- The moving plate of an orbital shaker: three crank pins carry it round a 2 mm circle at up to 1,500 rpm, or 1,000 rpm with the 24-tube block.
- Datum: the platform's middle, z = 0 at the plate's underside, y to the rear.
- Pins at (0, -22), which drives, and (±68, 34), which follow. Each has a 608 bearing (22 x 7 mm) from z = 0 to 7, put in from below. A 12 mm washer and a screw go on the pin's end from above.
- A heated head stands on four 10 mm pillars with M4 threads at (±52, ±46). With the 24-tube block the moving mass is 1.83 kg: 20 N sideways at 1,000 rpm. Lighter blocks run at 1,500 rpm, where even the 1.1 kg that moves without a block gives 27 N.
- The plate may run 40 °C warmer than the base that holds the cranks. No point within 66 mm of the driving pin may stray over 0.2 mm.
- Wire loops hang down behind y = 29, within x = ±35. Their clips need M4 threads at (±23.5, 22), and an earth lug one at (38, 12). Two clip screws in the base below, at (±23.5, 32.5) with the cranks to the rear, are driven from above once the plate is on.
- 1,500 needed yearly.

The plate must be light, flat and exact only at its bearings. I laser cut the outline from 10 mm aluminium and machine every seat and hole in one set-up, so the pin pattern matches the base.

Ten millimetres takes the 7 mm bearing and leaves a 3 mm shoulder above it. The 18 mm opening in that shoulder lets the washer and screw in from above. An M4 thread 15 mm in front of each pin takes a keeper from below.

Three tight bearings would bind: over the 136 mm between the rear pins, 40 °C adds 0.13 mm. So only the driving bearing is pressed in, at 21.99 mm. The others sit in 22.4 mm bores, centred by O-rings in 24.5 mm grooves. With the cranks pointing sideways, their 0.2 mm of play also lets the rear cranks swing on their 1 mm throw. The plate can then turn by an angle a until (1 - 56a)² + (68a)² = 0.8², which gives a = 0.0048 rad and a stray of 66 x 0.0048 = 0.32 mm; whether the O-rings hold it under 0.2 mm is to be tested.

The outline widens from 118 to 184 mm toward the rear pins, measured between sharp corners; once these are rounded, the plate is 173 mm wide. A rear notch, 84 mm wide, clears the wire loops; there is a shallower one in front.

CAD program (build123d, mm):

```python
"""Drive plate. The driven crank's bearing is pressed in; the idlers' float on O-rings, which take up tolerance and heat growth"""

from build123d import *

def corners(x, y):
    return [(-x, -y), (x, -y), (x, y), (-x, y)]


def pair(x, *rest):
    return [(-x, *rest), (x, *rest)]


CRANKS = [(0, -22), *pair(68, 34)]
BEARING_W = 7
KEEPER = 15
SEAT_BORE = 21.99
WELL_BORE = 18
SEAT_LEAD = 0.5
FLOAT_BORE = 22.4
O_GROOVE_D = 24.5
O_GROOVE_W = 2
DRIVE_T = 10
STANDOFFS = corners(52, 46)
DRIVE_EARTH = (38, 12)
CLIP_X = 14
CLIP_REACH = 9.5
BASE_CLIP_Y, DRIVE_CLIP_Y = 224, 22
BASE_CLIPS, DRIVE_CLIPS = (pair(CLIP_X + CLIP_REACH, y) for y in (BASE_CLIP_Y, DRIVE_CLIP_Y))


def drive_outline():
    with BuildSketch() as s:
        Polygon(*pair(59, -54), *pair(92, 54)[::-1], align=None)
        fillet(s.vertices().group_by(Axis.Y)[-1], 16)
        fillet(s.vertices().group_by(Axis.Y)[0], 8)
        with Locations((0, DRIVE_CLIP_Y + 26)):  # the wires' loops hang in this notch, and a driver reaches the base's clip screws through it
            RectangleRounded(84, 40, 8, mode=Mode.SUBTRACT)
        with Locations((0, -64)):
            RectangleRounded(84, 40, 8, mode=Mode.SUBTRACT)
    return s.sketch


DRIVE_THREADS = [(x, y - KEEPER) for x, y in CRANKS] + DRIVE_CLIPS + [DRIVE_EARTH]

with BuildPart() as p:
    extrude(drive_outline(), amount=DRIVE_T)
    for at, bore in zip(CRANKS, (SEAT_BORE, FLOAT_BORE, FLOAT_BORE)):
        with Locations(Pos(*at) * Rot(X=180)):
            CounterSinkHole(bore / 2, bore / 2 + SEAT_LEAD, BEARING_W, 90)
            Hole(WELL_BORE / 2)
    with Locations([(*at, BEARING_W / 2) for at in CRANKS[1:]]):
        Cylinder(O_GROOVE_D / 2, O_GROOVE_W, mode=Mode.SUBTRACT)
    with Locations(STANDOFFS):
        Hole(2.25)
    with Locations(DRIVE_THREADS):
        Hole(2)

result = p.part
```
